A cart's skin is two thin plastic shells that meet in an upright plane. Along each edge of the rear shell we need a stiffener that also holds the snap sockets joining it to the front shell.

1. The shell is ABS, 3.5 mm thick. At the seam its outer face stands this far from the middle: 247 mm at height 200, 225 at 260, 189 at 330, 158 at 400, 127 at 480, 102 at 560, 91 at 640, 90 at 720.
2. Behind the seam the wall leans inward by 2.2°. Its curve takes it in too: at height 560 by a further 0.2 mm, 9 mm behind the seam.
3. The front shell's own stiffener laps 3 mm past the seam, and the sockets' lips stand 1 mm proud toward it.
4. Four ball studs stand 8 mm inside the front shell's wall, measured square to it from its points at heights 215, 395, 575 and 755. As the wall slopes, the studs' own heights are 211.7, 390.6, 572.8 and 757.1. Their rubber sockets need a 7.5 mm hole in a 5 mm wall.
5. Left and right both needed: 600 a year.
6. Vents pierce the rear shell beside the seam. On each side seven 5 mm holes, at heights 316 to 430, are centred 6.25 mm behind it, and ten 3 mm holes, at heights 672 to 771, are centred 3.75 mm behind it.

Since the seam is a plane, the stiffener can be flat: a curved strip, routed from 5 mm ABS sheet and bonded inside the shell. A laser would melt the edges and give off hydrogen cyanide. The sockets ask for that thickness, and ABS bonds well to an ABS shell. With square-cut edges and plain holes, one piece turned over serves the other side.

Measured on the wall, it runs from height 190 to 770, which puts its ends 23 mm below the lowest socket's centre and 16 above the highest's. Its inner edge lies 16 mm inside the wall, so the sockets sit nearly midway and have 3.55 mm of plastic toward the wall and 4.25 on the inner side.

The outer edge follows the wall at 0.7 mm, and at up to 1.8 mm round the narrow waist. The strip lies 4 to 9 mm behind the seam, where the lean has brought the wall in by up to 0.35 mm, and its curve by 0.2 mm more at height 560. What is left is room for a gap-filling adhesive: at the tightest, at that height, 0.15 mm.

The vents beside the seam open onto this joint, so they must be taped over outside until the adhesive has cured. The strip shuts the seven larger ones on each side for good, about one in twenty of the skirt's vents there.

CAD program (build123d, mm):

```python
"""Rear seam rib, drawn lying flat, for the right side: x runs from the cart's middle, y is the height and z the thickness."""

import functools
import math
from bisect import bisect
from collections import namedtuple
from build123d import *

DECK_Z, DECK_TILT = 978, 15  # height and tilt of the deck, the cart's top, which leans forward
SHELL_WALL = 3.5
PARTING_Y = 28
SHELL_DRAFT = 2.2
HEM_Z = 130
REAR_FULLNESS = 2.5
TRUNK = [(HEM_Z, 231, -253, 234, 3.3), (160, 247, -260, 239, 3.1), (200, 247, -257, 241, 3.1), (260, 225, -249, 235, 3.1), (330, 189, -230, 212, 3.3),
         (400, 158, -204, 173, 3.6), (480, 127, -172, 130, 3.8), (560, 102, -143, 102, 4), (640, 90, -122, 93, 4.2), (720, 89, -113, 90, 4.4),
         (800, 104, -109, 95, 4.8), (860, 121, -111, 105, 4.7), (920, 132, -115, 113, 4.3), (DECK_Z, 132, -119, 117, 4.3)]
REAR_CORNERS = [(HEM_Z, 4.6), (160, 2.8), (200, 1.2), (260, 0.3), (330, 0)]  # height, fullness added toward the back, where the skirt covers the rear casters
LEAN_SPAN = (815, 930)  # over these heights the sections tip over to lie along the deck
LOBES = [(780, 76), (860, 113), (900, 134), (930, 149), (950, 156), (965, 158), (DECK_Z, 158)]  # height, half width of the deck's side lobes
LOBE_FRONT, LOBE_REAR, NOSE = (78, 3.2), (44, 2.2), (104, 126, 2.1)  # depth and fullness; the nose's half width first
SHOULDER_DROP, WING_X, SHOULDER_SLOPE, SHOULDER_ROUND, RIM_ROUND = (24, 15), 130, 1.7, 30, (2.5, 9)
SHIELD_FOOT, SHIELD_SIZE, SHIELD_BEVEL, SHIELD_DEPTH = 783, (110, 150), 12, [(780, 11), (865, 10), (915, 8), (DECK_Z, 7)]
SEAM_RIB = 16
SEAM_RIB_T = {-1: 8, 1: 5}
SEAM_RIB_PLAY = {-1: 0.35, 1: 0.7}
SEAM_RIB_SPAN, SEAM_STUDS, SEAM_SOCKET = (190, 770), (215, 395, 575, 755), (4.2, 7.5)  # levels; the grommet's bore and hole
PITCH = {2: 0.4, 3: 0.5, 4: 0.7, 5: 0.8, 6: 1, 8: 1.25, 12: 1.75}
TAP_DRILL = {3: 2.5, 4: 3.3, 5: 4.2, 6: 5, 8: 6.8, 12: 10.2}
HANGING = (Align.CENTER, Align.CENTER, Align.MAX)
UP, DOWN = Vector(0, 0, 1), Vector(0, 0, -1)
Holes = namedtuple("Holes", "places d depth tap tap_depth sink ream pitch point", defaults=(0, 0, 0, False, 0, False))


def through_face(points, z, way=DOWN):
    return [(Vector(x, y, z), way) for x, y in points]


def tapped(places, size, depth, through=False):
    """A coarse thread of that depth, or two pitches more if it goes through, drilled three pitches deeper."""
    run_out = 2 * PITCH[size] + 0.2 if through else 0
    return Holes(places, TAP_DRILL[size], round(depth + run_out + 3 * PITCH[size], 1), size, round(depth + run_out, 1))


def drill(*patterns):
    """Cuts hole patterns into the part that is being built."""
    for holes in patterns:
        with Locations(*[Plane(at, z_dir=-way) for at, way in holes.places]):
            Cylinder(holes.d / 2, holes.depth, align=HANGING, mode=Mode.SUBTRACT)
            if holes.sink:
                with Locations((0, 0, 1)):
                    Cone(holes.d / 2, holes.sink / 2 + 1, (holes.sink - holes.d) / 2 + 1, align=HANGING, mode=Mode.SUBTRACT)
            if holes.ream or holes.point:
                with Locations((0, 0, -holes.depth)):
                    Cone(0, holes.d / 2, 0.3 * holes.d, align=HANGING, mode=Mode.SUBTRACT)
            if holes.tap:
                Cylinder(holes.tap / 2, holes.tap_depth, align=HANGING, mode=Mode.SUBTRACT)


def along(rows, z):
    """The values of a table at height z, on smooth curves through its rows."""
    k = min(max(bisect([row[0] for row in rows], z) - 1, 0), len(rows) - 2)
    before, a, b, after = rows[max(k - 1, 0)], rows[k], rows[k + 1], rows[min(k + 2, len(rows) - 1)]
    step, values = b[0] - a[0], []
    t = (z - a[0]) / step
    for i in range(1, len(a)):
        left, mid, right = [(q[i] - p[i]) / (q[0] - p[0]) if q is not p else None for p, q in ((before, a), (a, b), (b, after))]
        start = mid if left is None else (left * step + mid * (a[0] - before[0])) / (b[0] - before[0])
        end = mid if right is None else (right * step + mid * (after[0] - b[0])) / (after[0] - a[0])
        start = start if left is not None else 2 * mid - end
        inside = (1 + 2 * t) * (1 - t) ** 2 * a[i] + t * (1 - t) ** 2 * step * start + t * t * (3 - 2 * t) * b[i] + t * t * (t - 1) * step * end
        values.append(a[i] + start * (z - a[0]) if t < 0 else b[i] if t > 1 else inside)
    return values


def ease(t):
    t = min(max(t, 0), 1)
    return t * t * (3 - 2 * t)


def blend(a, b, size):
    """The larger of two radii, with the corner between them rounded over size."""
    return max(a, b) + max(size - abs(a - b), 0) ** 3 / (6 * size * size)


def lean(level):
    return math.tan(math.radians(DECK_TILT)) * ease((level - LEAN_SPAN[0]) / (LEAN_SPAN[1] - LEAN_SPAN[0]))


@functools.cache
def row_sizes(level):
    return (*along(TRUNK, level), along(LOBES, max(level, LOBES[0][0]))[0], lean(level))


def skin(level, angle, side):
    """The outer skin on the section at that level: angle 0 is the middle of the front (side -1) or rear (side 1), 90 the seam."""
    half, front, rear, fullness, lobe, slope = row_sizes(level)
    depth = PARTING_Y - front if side < 0 else rear - PARTING_Y
    way = math.atan2(half * math.sin(math.radians(angle)), depth * math.cos(math.radians(angle)))
    sin, cos = math.sin(way), math.cos(way)
    oval = lambda w, d, n: (abs(sin / w) ** n + abs(cos / d) ** n) ** (-1 / n)
    below = DECK_Z - level
    if side > 0:
        r = blend(oval(half, depth, REAR_FULLNESS + along(REAR_CORNERS, level)[0] * cos ** 2), oval(lobe, *LOBE_REAR), 30)
    else:
        r = oval(half, depth, fullness)
        if level > SHIELD_FOOT - 10:
            plinth, sunk = [blend(oval(*NOSE) - inset, oval(lobe, *LOBE_FRONT), 22) for inset in (0, 0.02 * max(below - 35, 0) ** 2)]
            # The shoulder falls away from the plinth's wall
            drop = SHOULDER_DROP[0] + (SHOULDER_DROP[1] - SHOULDER_DROP[0]) * ease(abs(plinth * sin) / WING_X)
            r = -blend(-r, -plinth - (below - drop) * SHOULDER_SLOPE, SHOULDER_ROUND)
            # The shield is a dished panel with a bevelled edge, half an oval that opens upward; a wing stands at each side of it
            x, z = abs(r * sin), level + slope * (PARTING_Y - r * cos)
            inside = (1 - ((x / SHIELD_SIZE[0]) ** 2.1 + max(1 - (z - SHIELD_FOOT) / SHIELD_SIZE[1], 0) ** 2.1) ** (1 / 2.1)) * (SHIELD_SIZE[1] - 0.5 * min(x, SHIELD_SIZE[0]))
            r = blend(sunk, r - along(SHIELD_DEPTH, z)[0] * ease(inside / SHIELD_BEVEL), 8)
    r -= RIM_ROUND[0] * ease(1 - below / RIM_ROUND[1])
    y = PARTING_Y + side * r * cos
    return Vector(r * sin * (1 - math.tan(math.radians(SHELL_DRAFT)) * r * cos / max(half, lobe)), y, level + slope * y)


def skin_at(level, angle, side):
    """A point of the skin, its outward normal, and the way up along it."""
    point = skin(level, angle, side)
    up = skin(level + 0.5, angle, side) - skin(level - 0.5, angle, side)
    across = skin(level, min(angle + 0.4, 90), side) - skin(level, max(angle - 0.4, -90), side)
    return point, across.cross(up).normalized() * -side, up


def seam_point(level, inset):
    """x and height of a point that far inside the front shell's wall at the right seam. Round the waist the rear shell's wall stands up to 1.1 mm further out."""
    point, normal, _ = skin_at(level, 90, -1)
    return Vector(point.X, point.Z) - Vector(normal.X, normal.Z).normalized() * (SHELL_WALL + inset)


def seam_rib_holes(side):
    """The front ribs have the ball studs' threads, the rear ones their grommets."""
    mouths = through_face([tuple(seam_point(level, SEAM_RIB / 2))[:2] for level in SEAM_STUDS], SEAM_RIB_T[side])
    return [tapped(mouths, 4, SEAM_RIB_T[side], True) if side < 0 else Holes(mouths, SEAM_SOCKET[1], SEAM_RIB_T[side] + 2)]


def seam_rib_blank(side):
    low, high = SEAM_RIB_SPAN
    edges = [[seam_point(level, inset) for level in range(low, high + 1, 10)] for inset in (SEAM_RIB_PLAY[side], SEAM_RIB)]
    with BuildSketch() as blank:
        with BuildLine():
            for edge in edges:
                for k in range(0, len(edge) - 2, 2):
                    ThreePointArc(*edge[k:k + 3])
            for end in (0, -1):
                Line(edges[0][end], edges[1][end])
        make_face()
    return blank.sketch


blank = seam_rib_blank(1)
thickness = SEAM_RIB_T[1]
holes = seam_rib_holes(1)
edge = 0

with BuildPart() as part:
    extrude(blank, thickness, dir=UP)
    if edge:
        chamfer([rim for face in part.faces().filter_by(Plane.XY) for rim in face.outer_wire().edges()], edge)
    drill(*holes)

result = part.part
```
